The rotating top of a drone's outer-rotor motor carries the propeller and the magnets. Measure down from its top face. The propeller hub sits there with four M5 screws on a 36 mm circle. A 15 mm shaft is pressed in, its 20 mm head above the face. The upper bearing's inner ring, 20.4 mm across, must be met 15 mm down, inside a fixed 28 mm opening; round it the fixed base reaches up to 13 mm down, out to 44 mm diameter. Windings reach 13 mm down, between radii of 51 and 64 mm. The stator's iron round them is 136 mm across, with its top 17 mm down. The magnet ring is 148 mm outside and 143 inside, with its upper edge 8.5 mm down; its 42 magnets, each 8 mm wide, begin 17 mm down. It runs at up to 2,500 rpm and 40 N m, outdoors, and the windings need air. We build 1,200 a year.

Runout matters most, so the bell is turned from 6061-T6, then hollowed and slotted on the mill. The shaft bore is 14.97 for a press fit and 15 mm long; its nose meets the bearing ring.

The boss is 12 mm thick under the hub screws and clears the fixed base by 1 mm. Outside it the top thins to 3.5 mm, which leaves 9.5 mm above the windings.

The magnet ring is bonded on a spigot 8 mm high with 0.06 mm for the adhesive. Bond alone could creep when hot, so 42 fingers reach 2 mm down between the magnets. At 40 N m they share 40 / 0.07 = 570 N, under 14 N each. Their notches are 8.2 mm wide for 8 mm magnets. The fingers clear the stator's iron by 1 mm.

Fourteen slots, 4 mm high, open the rim just under the top for cooling air.

CAD program (CadQuery, mm):

```python
"""Motor bell. Its top face, the brief's datum, lies at z = 97; z runs upward."""

import cadquery as cq

PRESS, BOND_GAP = 0.03, 0.06  # on the diameter
LEAD_IN = 0.5
STATOR_Z = 55
POLES = 42
SHAFT_D = 15
BEARING_W = 9
BEARING_Z = (42, 73)
BELL_D = 148
BELL_Z = 88.5
BELL_TOP = 97
YOKE_T = 2.5
BELL_HOLLOW, BELL_BOSS_Z = (24, 69, 93.5), 85  # radii and floor
BELL_SPIGOT_H, FINGER_H, MAGNET_W, MAGNET_PLAY = 8, 2.5, 8, 0.2  # the bell's fingers reach between the magnets
VENTS, VENT_Z, VENT_H, VENT_CUTTER, VENT_R = 14, 89.5, 4, 25, 78
PILOT_D = 20
HOLDER_PCD = 36


def turned(profile):
    """Revolves corners (radius, z) about Z."""
    return cq.Workplane("XZ").polyline(profile).close().revolve(360, (0, 0, 0), (0, 1, 0))


BELL_SPIGOT = BELL_D - 2 * YOKE_T - BOND_GAP


def bell_blank():
    r, spigot, nose = BELL_D / 2, BELL_SPIGOT / 2, BELL_Z - BELL_SPIGOT_H - FINGER_H
    return turned([((SHAFT_D - PRESS) / 2, nose), (spigot - LEAD_IN, nose), (spigot, nose + LEAD_IN), (spigot, BELL_Z),
                   (r, BELL_Z), (r, BELL_TOP - 3), (r - 3, BELL_TOP), ((SHAFT_D - PRESS) / 2, BELL_TOP)])


(inner, outer, floor), nose = BELL_HOLLOW, BEARING_Z[1] + BEARING_W
hollow = turned([(0, STATOR_Z), (0, nose), (PILOT_D / 2, nose), (PILOT_D / 2, BELL_BOSS_Z),
                 (inner, BELL_BOSS_Z), (inner, floor), (outer, floor), (outer, STATOR_Z)])

magnet_gaps = (
    cq.Workplane("XY", origin=(0, 0, BELL_Z - BELL_SPIGOT_H))
    .polarArray(outer + 1, 0, 360, POLES)
    .rect(6, MAGNET_W + MAGNET_PLAY)
    .extrude(-FINGER_H)
)

vents = (
    cq.Workplane("XY", origin=(0, 0, VENT_Z))
    .polarArray(VENT_R, 0, 360, VENTS)
    .circle(VENT_CUTTER / 2)
    .extrude(VENT_H)
)

holder_screws = (
    cq.Workplane("XY", origin=(0, 0, BELL_TOP))
    .polarArray(HOLDER_PCD / 2, 45, 360, 4)
    .circle(5 / 2)
    .extrude(BELL_BOSS_Z - BELL_TOP)
)

result = bell_blank().cut(hollow).cut(magnet_gaps).cut(vents).cut(holder_screws)
```
